The camera of a small drone hangs between two side mounts. This note is for the left one, 800 a year.

Datum: the axis of the left front post at the lower deck's top face; x aft, y toward the drone's middle, z up.
- The post is 3.5 mm across and 23 mm high between two decks, each 3 mm thick. It goes in before the upper deck.
- The camera's side face lies at y = 3.4. Its M2 side screw is at x = -11.2, z = 12.4, and serves as tilt pivot and clamp.
- Both decks have a fork open to the front: 3.9 mm wide, from y = -0.55 to 3.35, with its floor at x = -3.3.
- A propeller duct begins at y = -4.8.

The lens ends up to 12 mm ahead of the screw and must not touch first in a level frontal bump. Rotor vibration should be kept out of the picture. No further screws, please, and no rattle.

Two jobs pull apart here: the camera wants a soft hold, the lens a stout guard. A curved slot 3.2 mm wide separates them. Inside it a round tongue carries the screw; outside it a rim 3.1 mm thick reaches 13.8 mm ahead of the pivot, 1.8 mm past the longest lens.

TPU damps vibration and recovers after a knock. It is moulded, because the fits below must repeat.

A sleeve 6.2 mm across goes over the post. Three ribs in its 3.7 mm bore stand on a 3.3 mm circle, so they grip the 3.5 mm post yet can be pushed on by hand. The sleeve is 23.3 mm long in a 23 mm gap, so the decks nip its ends.

The side plate is 4 mm thick and enters both 3.9 mm forks, which stop it turning about the post. A 1.5 mm counterbore takes the camera screw's head and leaves 2.5 mm under it. The rim's edges are rounded by 0.9 mm.

CAD program (CadQuery, mm):

```python
"""Left camera cheek."""

import math

import cadquery as cq

BAY_H = 23
POST_Y = 12.9
M2_CLEAR = 2.2
CAMERA_W, CHEEK_T = 19, 4  # micro camera, one M2 screw a side
NIP = 0.15
LEAD_IN = 0.3
POST_D = 3.5
CHEEK_EDGE_R = 0.9
CAMERA_X, CAMERA_Z = -11.2, 12.4
RIM_R, SLOT_OUT_R, TONGUE_R = 13.8, 10.7, 7.5
RIM_FROM, RIM_SWEEP, SLOT_FROM, SLOT_SWEEP = 82, 110, 95, 165
CHIN_L, CHIN_R = 9.6, 5
KEY_X, KEY_LOW_Z, KEY_TOP_Z, KEY_L, KEY_R = -4.4, -2, 27.4, 2.6, 1.5
CHEEK_SLEEVE_D = 6.2
SLEEVE_BORE, RIBS, RIB_R, RIB_GRIP = 3.7, 3, 0.6, 0.2  # the ribs' tips stand on a circle that is under the post by the grip
CAMERA_HEAD_D, CAMERA_HEAD_DEPTH = 5, 1.5

inner_y = POST_Y - CAMERA_W / 2
camera = (CAMERA_X, CAMERA_Z)
web_x, foot, top = CHEEK_SLEEVE_D / 2 - inner_y, -NIP, BAY_H + NIP


def corners(body, *points):
    """The cheek's edges through its thickness, nearest to the points."""
    mid_y = inner_y - CHEEK_T / 2
    return body.newObject(
        [body.edges(cq.selectors.NearestToPointSelector((x, mid_y, z))).val() for x, z in points]
    )


def around(radius, angle):
    """The point at a radius and an angle around the camera."""
    a = math.radians(angle)
    return CAMERA_X + radius * math.cos(a), CAMERA_Z + radius * math.sin(a)


# Guard rim, with a key into each plate's fork
rim_to = RIM_FROM + RIM_SWEEP
brow_start, brow_end = around(RIM_R, RIM_FROM), around(RIM_R, rim_to)
chin = (
    brow_end[0] - CHIN_L * math.sin(math.radians(rim_to)),
    brow_end[1] + CHIN_L * math.cos(math.radians(rim_to)),
)
key_low, key_top = (KEY_X - KEY_L, KEY_LOW_Z), (KEY_X - KEY_L, KEY_TOP_Z)
cheek = (
    cq.Workplane("XZ", origin=(0, inner_y, 0))
    .moveTo(*brow_start)
    .threePointArc(around(RIM_R, RIM_FROM + RIM_SWEEP / 2), brow_end)
    .lineTo(*chin)
    .lineTo(*key_low)
    .lineTo(KEY_X, KEY_LOW_Z)
    .lineTo(KEY_X, foot)
    .lineTo(web_x, foot)
    .lineTo(web_x, top)
    .lineTo(KEY_X, top)
    .lineTo(KEY_X, KEY_TOP_Z)
    .lineTo(*key_top)
    .close()
    .extrude(CHEEK_T)
)
cheek = corners(cheek, chin, key_low).fillet(CHIN_R)
cheek = corners(cheek, key_top, brow_start).fillet(KEY_R)

# A curved slot frees the tongue that carries the camera
slot_mid, slot_to = SLOT_FROM + SLOT_SWEEP / 2, SLOT_FROM + SLOT_SWEEP
slot = (
    cq.Workplane("XZ", origin=(0, inner_y, 0))
    .moveTo(*around(SLOT_OUT_R, SLOT_FROM))
    .threePointArc(around(SLOT_OUT_R, slot_mid), around(SLOT_OUT_R, slot_to))
    .tangentArcPoint(around(TONGUE_R, slot_to), relative=False)
    .threePointArc(around(TONGUE_R, slot_mid), around(TONGUE_R, SLOT_FROM))
    .tangentArcPoint(around(SLOT_OUT_R, SLOT_FROM), relative=False)
    .close()
    .extrude(CHEEK_T)
)
cheek = cheek.cut(slot)
cheek = (
    cheek.edges("<Y or >Y")
    .filter(lambda e: e.Center().x < KEY_X - 0.1)
    .fillet(CHEEK_EDGE_R)
)

# Sleeve, blended into the camera face
sleeve_r = CHEEK_SLEEVE_D / 2
blend_mid = inner_y * math.sqrt(0.5)
sleeve = (
    cq.Workplane("XY", origin=(0, 0, foot))
    .moveTo(sleeve_r, 0)
    .threePointArc((web_x + blend_mid, blend_mid), (web_x, inner_y))
    .lineTo(web_x, 0)
    .lineTo(-sleeve_r, 0)
    .threePointArc((0, -sleeve_r), (sleeve_r, 0))
    .close()
    .extrude(top - foot)
)
cheek = cheek.union(sleeve)

# Three ribs in its bore grip the post
ribs = (
    cq.Workplane("XY", origin=(0, 0, foot))
    .polarArray((POST_D - RIB_GRIP) / 2 + RIB_R, 0, 360, RIBS)
    .circle(RIB_R)
    .extrude(top - foot)
)
bore = (
    cq.Workplane("XY", origin=(0, 0, foot))
    .circle(SLEEVE_BORE / 2)
    .extrude(top - foot)
    .cut(ribs)
)
lead_in = cq.Solid.makeCone(
    POST_D / 2 + LEAD_IN, POST_D / 2 - LEAD_IN, 3 * LEAD_IN, pnt=cq.Vector(0, 0, foot)
)
cheek = cheek.cut(bore).cut(cq.Workplane(obj=lead_in))

result = (
    cheek.copyWorkplane(cq.Workplane("XZ", origin=(0, inner_y - CHEEK_T, 0)))
    .pushPoints([camera])
    .cboreHole(M2_CLEAR, CAMERA_HEAD_D, CAMERA_HEAD_DEPTH)
)
```
